Two ball bearings, 8 x 22 x 7, sit one behind the other in the bore of a motor mount and take the thrust of a ball screw. Something has to hold them in.

Measure from the screw's axis and the mount's face. The front bearing's outer ring stands 0.5 mm proud of that face. Its inner ring is 12.5 mm across and turns with the 12 mm screw. The mount offers four M3 threads at y ±14, z ±10.5.

Space is short. Rubber buffers 8 mm across stand at y ±25, z 15, and a carriage comes within 8 mm of the face when it meets them, then closer still as they give. If the motor runs the carriage into them, the bearings are pushed outward with up to 540 N. Ten a year.

The part must press on the outer ring and touch nothing that turns. An 18 mm bore does both: it covers 2 mm of the 22 mm ring all round and clears the inner ring by 2.75 mm.

It has to bear on the ring alone, so the back is flat and stays 0.5 mm off the mount. The screws can then bend it, and I limit them to 0.3 N m. That is about 0.3 / (0.2 × 0.003) = 500 N each, 2,000 N together against 540 N.

At 4 mm thick it ends 4.5 mm from the mount's face, which leaves 3.5 mm to the carriage as it meets the buffers. Countersunk heads keep that room free. At the full 540 N it closes: each buffer then carries 270 N on 50 mm², or 5.4 N/mm², and ordinary rubber gives about half its 8 mm under that. The carriage lands flat on the cap and presses it toward the ring, which does no harm. The outline is 39 x 32 mm with 4 mm corners, 1.5 mm short of the buffers at each side.

It is milled from 6061 on a carrier that is faced off afterwards, then tumbled and anodised.

The model, in CadQuery:

```python
"""Bearing cap. x = 0 is its back, 0.5 mm off the mount's face, with the mount toward +x; the screw's axis is y = z = 0."""

import cadquery as cq

CLEARANCE = {3: 3.4, 4: 4.5, 5: 5.5, 6: 6.6}
COUNTERSINK = 2.24  # across an ISO 10642 head, in thread diameters
CAP_T = 4
CAP_W = 39
CAP_H = 32
CAP_SCREWS = [(y, z) for y in (-14, 14) for z in (-10.5, 10.5)]

cap = (
    cq.Workplane("YZ")
    .rect(CAP_W, CAP_H)
    .extrude(-CAP_T)
    .edges("|X")
    .fillet(4)
    .faces("<X")
    .workplane(origin=(0, 0, 0))
    .hole(18)
    .faces("<X")
    .workplane(origin=(0, 0, 0))
    .pushPoints(CAP_SCREWS)
    .cskHole(CLEARANCE[3], COUNTERSINK * 3, 90)
)

result = cap
```
